Grip for the robot's drive wheels depends on this ring. The wheel's rim is 14.0 mm across and 4.4 mm wide, with a bead round its middle that is 0.5 mm high, 1.4 mm wide at the root and 0.8 mm at the top. The axle is 9.0 mm above a hard, smooth floor. Each tyre bears about 0.55 N and should grip with a friction near 0.8. When the robot is blocked, the wheels are swung about an upright axis 12 mm from the tyre's middle and scrub over the floor, again and again, so the tyre must neither come off nor resist turning more than it has to. It should leave no marks. No glue is wanted. Make 400,000 a year.

Repeated scrub could work a plain band off its rim. I therefore mould a groove into the bore that takes the rim's bead, and make the bore 13.68 mm, so that the ring stretches by 2.3% and holds itself without glue.

The outside is moulded at 18.0 mm, to suit the axle's height, and grows by about 0.1 mm in radius when stretched on. That leaves about 2.2 mm of soft material. Both edges are rounded to 1.7 mm, so only a strip 1.0 mm wide is flat. That keeps contact near the middle of the wheel, so the lever of the scrub stays close to 12 mm.

TPE grips smooth floors, and it moulds on ordinary injection machines with no curing step. It is soft enough to strip off the core in spite of the groove. A friction of 0.8 and freedom from marks depend on the grade, and both have to be tested on real floors.

CAD program (FreeCAD, mm):

```python
"""Tyre."""

import math

import FreeCAD as App
import Part
from FreeCAD import Vector

WHEEL_D = 18.0
WHEEL_W = 4.4
WHEEL_HUB_D = 14.0

r, half, tread = WHEEL_HUB_D / 2 - 0.16, WHEEL_W / 2, WHEEL_D / 2
shoulder = 1.7

# The centres of the shoulder arcs are at (x, -z) and (x, z).
x, z = tread - shoulder, half - shoulder
d = shoulder * math.sqrt(0.5)

bore = Part.makePolygon([
    Vector(x, 0, half),
    Vector(r, 0, half),
    Vector(r, 0, 0.7),
    Vector(r + 0.5, 0, 0.4),
    Vector(r + 0.5, 0, -0.4),
    Vector(r, 0, -0.7),
    Vector(r, 0, -half),
    Vector(x, 0, -half),
])
lower = Part.Arc(Vector(x, 0, -half), Vector(x + d, 0, -z - d), Vector(tread, 0, -z))
outside = Part.LineSegment(Vector(tread, 0, -z), Vector(tread, 0, z))
upper = Part.Arc(Vector(tread, 0, z), Vector(x + d, 0, z + d), Vector(x, 0, half))

# A profile of (r, z) revolved about z.
profile = Part.Wire([bore, lower.toShape(), outside.toShape(), upper.toShape()])

result = Part.Face(profile).revolve(Vector(0, 0, 0), Vector(0, 0, 1), 360)
Part.show(result)
```
